A rod moving 17.5 mm must slide two gripper jaws 8.2 mm each, inward when it pulls back and outward when it pushes. This part links them. The rod is 12 mm thick, with flats 10 mm apart on its last 5 mm, a 45° bevel that leaves its end face 9.54 mm across, and an M6 thread in its end. From that end face, with the gripper open, the jaws' backs lie 14 mm behind, one jaw each side; they are 22 mm thick and will be slotted to suit this part. The room is 64 mm wide and 17 mm high. It ends 13 mm ahead of the rod's open position and 5.5 mm behind its shut position. The pull is 1,940 N open and 1,710 N shut, in greased contact at 200 °C with some scale about. Plan for 300 a year.

Moving 8.2 mm for 17.5 mm fixes the ramps at 25°. Because the jaws must be driven both ways, each ramp carries a T-shaped hook, 4.5 mm thick and 15 mm high on a 7 mm web.

In the shut position only 8.5 mm of hook is still inside the jaw. With fresh grease the ramp load is 855 / (sin 25° + 0.08 cos 25°) = 1,730 N, on two flanks of 3.3 × 9.4 mm: 28 MPa, sliding. That calls for a hard skin on a tough core, so 16MnCr5 is milled with stock on the ramps, case-hardened and ground. The groove roots have 0.5 mm radii. The hooks' rear ends leave the jaws on each closing, so they are bevelled to find their slots again.

The body is 16 mm long and 49 mm wide, with 1 mm to spare ahead and 1.5 mm behind. A 10.2 mm slot, 4 mm deep, takes the rod's flats, and the M6 head sinks into the front. The slot's root radii are only 0.2 mm, because 0.5 mm ones like the hooks' would leave 9.2 mm of flat floor, and the rim of the rod's end would land on them about 0.03 mm short of its seat. The floor is 9.8 mm wide, and the rod's end needs 9.54 + 2 × 0.1 = 9.74 mm with the slot's play to either side.

The part in FreeCAD (millimetres):

```python
"""Wedge. Z runs forward along the rod's axis from the wedge's back; the rod's end face seats at z = 4."""

import FreeCAD as App
import Part
from FreeCAD import Vector
from math import cos, radians, tan

M2_5 = (2.5, 0.45)
M3 = (3, 0.5)
M4 = (4, 0.7)
M5 = (5, 0.8)
M6 = (6, 1)
CLEARANCE_HOLE = {M2_5: 2.9, M3: 3.4, M4: 4.5, M5: 5.5, M6: 6.6}
COUNTERBORE = {M3: 6, M4: 7.5, M5: 9.2, M6: 11}
EDGE = 0.5  # search band either side of the screw seat, to pick its edge
LEAD = 0.5  # chamfer on outer edges
RAMP_ANGLE = 25  # wedge ramps to the rod
RAMP = tan(radians(RAMP_ANGLE))
WEDGE_L = 16
WEDGE_T = 15
WEDGE_WEB = 8
WEDGE_TIP = 18
WEDGE_W = 49
HOOK_T = 4.5
HOOK_GROOVE = 4.8
HOOK_GAP = 0.2
HOOK_LEAD_Z, HOOK_LEAD_ANGLE = 1, 55  # leads each hook into its T-slot
WEDGE_SCREW_SEAT, HOOK_ROOT_R = 9, 0.5
TANG_W = 10
TANG_PLAY = 0.2
TANG_SLOT_DEPTH = 4
TANG_LEAD = 1.2
TANG_ROOT_R = 0.2  # small, so that the rod's end face seats on the flat floor


def outline(corners, y):
    """A face square to Y at y, from its corners as (x, z)."""
    points = [Vector(x, y, z) for x, z in corners]
    return Part.Face(Part.makePolygon([*points, points[0]]))


def mirrored(half):
    """The whole outline, from the corners of its half on the side of +x."""
    return [*half, *[(-x, z) for x, z in reversed(half)]]


def ramp_x(z, inward=0):
    """X at z of a face that lies so far inside the wedge's outer ramp; z is measured from the wedge's back."""
    return WEDGE_TIP + (WEDGE_L - z) * RAMP - inward / cos(radians(RAMP_ANGLE))


HOOK_FLOOR_Y = WEDGE_WEB / 2 - HOOK_ROOT_R
WEDGE_PLAN = mirrored([(WEDGE_W / 2, 0), (WEDGE_W / 2, (ramp_x(0) - WEDGE_W / 2) / RAMP), (WEDGE_TIP, WEDGE_L)])
HOOK_LEAD_Y = (WEDGE_WEB + HOOK_GAP) / 2
HOOK_LEAD = [(ramp_x(HOOK_LEAD_Z, HOOK_T) + run * tan(radians(HOOK_LEAD_ANGLE)), HOOK_LEAD_Z - run) for run in (-HOOK_LEAD_Z, 2 * HOOK_LEAD_Z)]
TANG_SLOT_W = TANG_W + TANG_PLAY


def hook_groove(side, up):
    """One of a hook's two grooves, along its ramp."""
    low_y = HOOK_FLOOR_Y if up > 0 else -HOOK_FLOOR_Y - WEDGE_T
    groove = Part.makeBox(HOOK_GROOVE, WEDGE_T, 2 * WEDGE_W, Vector(-HOOK_GROOVE / 2, low_y, -WEDGE_W))
    groove = groove.makeFillet(HOOK_ROOT_R, [e for e in groove.Edges if e.Length > WEDGE_W])
    ramp = App.Placement(
        Vector(side * ramp_x(0, HOOK_T + HOOK_GROOVE / 2), 0, 0),
        App.Rotation(Vector(0, 1, 0), -side * RAMP_ANGLE),
    )
    return groove.transformed(ramp.toMatrix())


wedge = outline(WEDGE_PLAN, -WEDGE_T / 2).extrude(Vector(0, WEDGE_T, 0))
wedge = wedge.makeChamfer(LEAD, [e for e in wedge.Edges if abs(e.CenterOfMass.y) > WEDGE_T / 4])

for side in (1, -1):
    lead = [(side * x, z) for x, z in (*HOOK_LEAD, (HOOK_LEAD[0][0], -HOOK_LEAD_Z))]
    for up in (1, -1):
        wedge = wedge.cut(hook_groove(side, up))
        wedge = wedge.cut(outline(lead, up * HOOK_LEAD_Y).extrude(Vector(0, up * WEDGE_T, 0)))

wedge = wedge.cut(Part.makeCylinder(CLEARANCE_HOLE[M6] / 2, WEDGE_L))
wedge = wedge.cut(Part.makeCylinder(COUNTERBORE[M6] / 2, WEDGE_L - WEDGE_SCREW_SEAT, Vector(0, 0, WEDGE_SCREW_SEAT)))
wedge = wedge.removeSplitter()
seat = [e for e in wedge.Edges if type(e.Curve) is Part.Circle and abs(e.CenterOfMass.z - WEDGE_SCREW_SEAT) < EDGE]
wedge = wedge.makeFillet(HOOK_ROOT_R, [max(seat, key=lambda e: e.Curve.Radius)])

slot = mirrored([(TANG_SLOT_W / 2 + TANG_LEAD, 0), (TANG_SLOT_W / 2, TANG_LEAD), (TANG_SLOT_W / 2, TANG_SLOT_DEPTH)])
tang_slot = outline(slot, -WEDGE_T).extrude(Vector(0, 2 * WEDGE_T, 0))
roots = [e for e in tang_slot.Edges if e.Length > WEDGE_T and e.CenterOfMass.z > TANG_SLOT_DEPTH / 2]
wedge = wedge.cut(tang_slot.makeFillet(TANG_ROOT_R, roots))

result = wedge.removeSplitter()
Part.show(result)
```
